- Tyre for a six-wheel robot on classroom floors, paving and fine gravel, all dry. Datum: the wheel's middle plane.
- The axle stands 36 mm above the floor.
- The rim has a bead groove on each side, 8.9 to 12.4 mm from the middle and 47 mm across at its floor. Outside each groove is a lip 50 mm across and 1.6 mm wide.
- A foam ring, 65 mm across and 15 mm wide, backs the tread from inside.
- The suspension arm's face is 18.5 mm from the middle on the inner side.
- Load: 12.3 N standing. The wheel leans up to 6° with full payload and 17° at the end of its travel. The robot turns by skidding.
- 30,000 a year.

A tyre that leans and skids needs a soft, grippy tread with a rounded crown. I choose natural rubber, compression moulded round a loose core, so that the carcass is hollow with a 2.2 mm wall.

The outside diameter is 72 mm for the axle height. The width of 32 mm leaves 2.5 mm to the arm. The crown has a 55 mm radius across the tyre: a 6° lean moves the contact by 55 × sin 6° = 6 mm, still on the crown, which runs 10 mm to each side. At 17° the tyre runs on its shoulder, which happens only for moments.

Four staggered rows of 24 blocks, 1.6 mm high, bite into gravel. Inside, the crown measures 64.4 mm, so the 65 mm foam is lightly squeezed and supports the tread.

The beads fill the rim's grooves for gluing, and the sidewalls wrap over the lips. With an open middle, the tyre can be peeled warm off its core.

CAD program (CadQuery, mm):

```python
"""Tyre."""

from math import degrees
import cadquery as cq

RIM_D, RIM_W, LIP_W = 50, 28, 1.6
BARREL_D = 47
BEAD_W = 3.5
TYRE_D, TYRE_W, TYRE_WALL, CROWN_R, LUG_H, LUG_ROOT, LUG_PITCHES = 72, 32, 2.2, 55, 1.6, 29, 24
CENTRE_LUG = [(-2, 0.8), (1.6, -0.4), (5.2, 4.6), (4, 6.4), (0.8, 6.4)]  # round the tyre, across it
SHOULDER_LUG = [(3.8, 8), (8.6, 8), (11.6, 12), (11.6, 18), (6, 18), (6, 12)]


def tyre_wall(out):
    """One half of the carcass (radius, z) from the rim's lip to the crown's middle, moved outward by out."""
    crown, side = TYRE_D / 2 - LUG_H + out, TYRE_W / 2 + min(out, 0)
    shoulder = 10
    fall = CROWN_R - (CROWN_R**2 - shoulder**2) ** 0.5
    return [(28, side), (crown - fall - 1.6 - out / 3, side - 2.1 + out / 4), (crown - fall, shoulder), (crown, 0)]


def tyre_section(out, foot):
    """The area under the wall at that offset, closed by the points of foot."""
    side, bulge, shoulder, crown = tyre_wall(out)
    flip = lambda p: (p[0], -p[1])
    return (
        cq.Workplane("XZ")
        .polyline([*foot, side])
        .threePointArc(bulge, shoulder)
        .threePointArc(crown, flip(shoulder))
        .threePointArc(flip(bulge), flip(side))
        .polyline([flip(p) for p in reversed(foot)], includeCurrent=True)
        .close()
    )


BEAD_OUT, BEAD_IN = RIM_W / 2 - LIP_W, RIM_W / 2 - LIP_W - BEAD_W
TYRE_FOOT = [(BARREL_D / 2, BEAD_OUT), (RIM_D / 2, BEAD_OUT), (RIM_D / 2, RIM_W / 2), (26.2, TYRE_W / 2 - 0.4)]
TYRE_ROOM = [(0, BEAD_IN), (26, BEAD_IN), (27, BEAD_OUT + 0.6)]


def tyre_outside():
    """The carcass before it is hollowed, with four staggered rows of blocks; z = 0 is its middle."""
    pitch, blocks = 360 / LUG_PITCHES, []
    for side, turn in ((1, 0), (-1, pitch / 2)):
        for lug in (CENTRE_LUG, SHOULDER_LUG):
            middle = sum(a for a, _ in lug) / len(lug)
            block = (
                cq.Workplane("YZ", origin=(LUG_ROOT, 0, 0))
                .polyline([(a - middle, side * z) for a, z in lug])
                .close()
                .extrude(TYRE_D / 2 - LUG_ROOT + 1)
            )
            for k in range(LUG_PITCHES):
                angle = k * pitch + turn + degrees(middle / (TYRE_D / 2))
                blocks += block.rotate((0, 0, 0), (0, 0, 1), angle).solids().vals()
    return (
        cq.Workplane(obj=cq.Compound.makeCompound(blocks))
        .intersect(tyre_section(LUG_H, TYRE_FOOT).revolve(360, (0, 0, 0), (0, 1, 0)))
        .union(tyre_section(0, TYRE_FOOT).revolve(360, (0, 0, 0), (0, 1, 0)))
    )


hollow = tyre_section(-TYRE_WALL, TYRE_ROOM).revolve(360, (0, 0, 0), (0, 1, 0))
tyre = tyre_outside().cut(hollow)

result = tyre
```
